A handwheel shaft leaves an actuator's housing through a lip seal. Hose jets and grit must not strike the lip directly; this part shields it. Distances run outward from the housing's face.

- Shaft: 11.96 mm in diameter. It turns by hand and also slides 2.5 mm either way under load. The part goes with it.
- Seal: 22 mm across, flush with the face.
- Handwheel hub: 27 mm across, its back at 15 mm.
- The part must keep at least 1 mm from the housing at full slide, and must not creep along the shaft.
- It can be fitted and removed with a hexagon key, from the side.
- Seen from outside, next to a black handwheel. Damp room; 1,500 a year.

A plain collar on the shaft is enough, turned from aluminium bar and powder coated black to match the wheel.

It is 38 mm across, so it overhangs the 22 mm seal by 8 mm all round, and a jet from the side or front has no straight path to the lip. It is 11 mm long. Set against the hub at 15 mm, it begins 4 mm from the housing, and at full slide 1.5 mm is left.

The 12 mm bore slips over the shaft with 0.04 mm of play. Powder lies at least 0.06 mm thick on each side and would close it, so the bore and the screw's thread are plugged for coating. One M5 set screw, 5 mm from the inner end, stops it from creeping; nothing else loads it. The wall is 13 mm thick there, so a 10 mm screw sinks below the surface and catches no sleeve.

The outer edge toward the wheel has a 2 mm chamfer; the inner edge is only broken.

The model, in FreeCAD:

```python
"""Seal guard. z runs outward along the shaft, from the guard's inner end, which lies 4 mm from the housing's face."""

import FreeCAD as App
import Part
from FreeCAD import Vector

GUARD_D = 38
GUARD_L = 11
GUARD_SCREW = 5
GUARD_SCREW_Z = 5
WORM_BUSH = (12, 18, 8, 24, 3)
WORM_D = WORM_BUSH[0]


def section(outside, bore):
    """Half the section of a turned piece, in the XZ plane."""
    points = [Vector(r, 0, z) for r, z in outside + bore[::-1]]
    return Part.Face(Part.makePolygon(points + points[:1]))


GUARD_LINE = [(GUARD_D / 2 - 0.5, 0), (GUARD_D / 2, 0.5), (GUARD_D / 2, GUARD_L - 2), (GUARD_D / 2 - 2, GUARD_L)]
GUARD_BORE = [(WORM_D / 2 + 0.5, 0), (WORM_D / 2, 0.5), (WORM_D / 2, GUARD_L - 0.5), (WORM_D / 2 + 0.5, GUARD_L)]

guard = section(GUARD_LINE, GUARD_BORE).revolve(Vector(0, 0, 0), Vector(0, 0, 1), 360)
screw = Part.makeCylinder(GUARD_SCREW / 2, GUARD_D, Vector(0, 0, GUARD_SCREW_Z), Vector(0, 1, 0))
guard = guard.cut(screw)

result = guard
Part.show(result)
```
